- Holds the top of a vertical guide post under the lifting deck of a transport robot, and keeps it square to the deck.
- Above: a steel cross tube, 50 mm wide with 4 mm walls and edges rounded to 6 mm. An 18 mm hole runs right through it over the post, for a screw and its key. So do two 9 mm holes, 25 mm either side of the post's axis along the tube: they let in the guide bush's screws and must stay open.
- Post: 25 mm ground steel, with an M10 thread 18 mm deep in its end. It must be replaceable.
- Below: with the deck down, a fixed guide bush ends 35.65 mm under the tube. The two must never touch. The heads of the bush's two M5 screws, 8.5 mm across, stand 5 mm above it, right under the 9 mm holes.
- Worst load: 1.15 kN sideways on one post, acting 110 mm below the tube with the deck raised.
- Four per robot, 1,600 a year.

Welding the post itself would spoil its ground surface and make it permanent, so it gets a socket of weldable S235, turned from 36 mm bar. Across the tube that leaves 7 mm on each side for the weld, of which 1 mm is flat and the rest rounds off. Along the tube the 9 mm holes begin 2.5 mm from the socket, and a bead all round would run into them and keep the screws out. So the weld is two 4 mm fillets, one round each side of the socket, which stop 20° short of the line through the holes.

The socket is 34.15 mm long and so stays 1.5 mm off the guide bush with the deck down. Its side passes the bush's screw heads at 2.75 mm. The post enters a 25.03 mm seat, 23 mm deep. Above it an 11 mm hole through an 11 mm thick end takes the M10 screw. Its 16 mm head passes through the tube's 18 mm hole and bears on the socket, so the thin tube is not squeezed.

At the bottom of the seat the side load makes 1.15 kN x 99 mm = 114 N m. On the ring's 3,510 mm³ that is 32 MPa. At the tube it makes 1.15 kN x 110 mm = 127 N m. On the two welds' 1,740 mm³, in their weaker direction, that is 73 MPa, which S235 carries.

Welding pulls the sockets out of line, so all four seats are bored afterwards, square to the deck.

CAD program (OpenSCAD, mm):

```openscad
// Post socket. z = 0 is its open lower end; its top, at z = SOCKET_L, lies against the tube. The seat is drawn as bored after welding.

$fn = 96;

T6 = 6.35;
CLEAR_10 = 11;  // ISO 273 medium
LEAD = 0.5;  // lead-in chamfer
HEIGHT = 365;
SLOT_TOP = 288;
SHELL = 3;  // wall of the formed covers
PLATE_Z = HEIGHT - T6;
SHELF_TOP = SLOT_TOP - SHELL;
OVERRUN = 1.5;
GUIDE_D = 25;
BUSH_FLANGE = 8;
BUSH_TOP = SHELF_TOP + BUSH_FLANGE;
TUBE_H = 30;
TUBE_Z = PLATE_Z - TUBE_H;
SOCKET_D = 36;
SOCKET_SEAT = 23;
SOCKET_Z = BUSH_TOP + OVERRUN;
SOCKET_L = TUBE_Z - SOCKET_Z;

seat = GUIDE_D + 0.03;

module socket() {
    rotate_extrude()
        polygon([
            [seat / 2 + LEAD, 0],
            [SOCKET_D / 2 - LEAD, 0],
            [SOCKET_D / 2, LEAD],
            [SOCKET_D / 2, SOCKET_L],
            [CLEAR_10 / 2, SOCKET_L],
            [CLEAR_10 / 2, SOCKET_SEAT],
            [seat / 2, SOCKET_SEAT],
            [seat / 2, LEAD]
        ]);
}

socket();
```
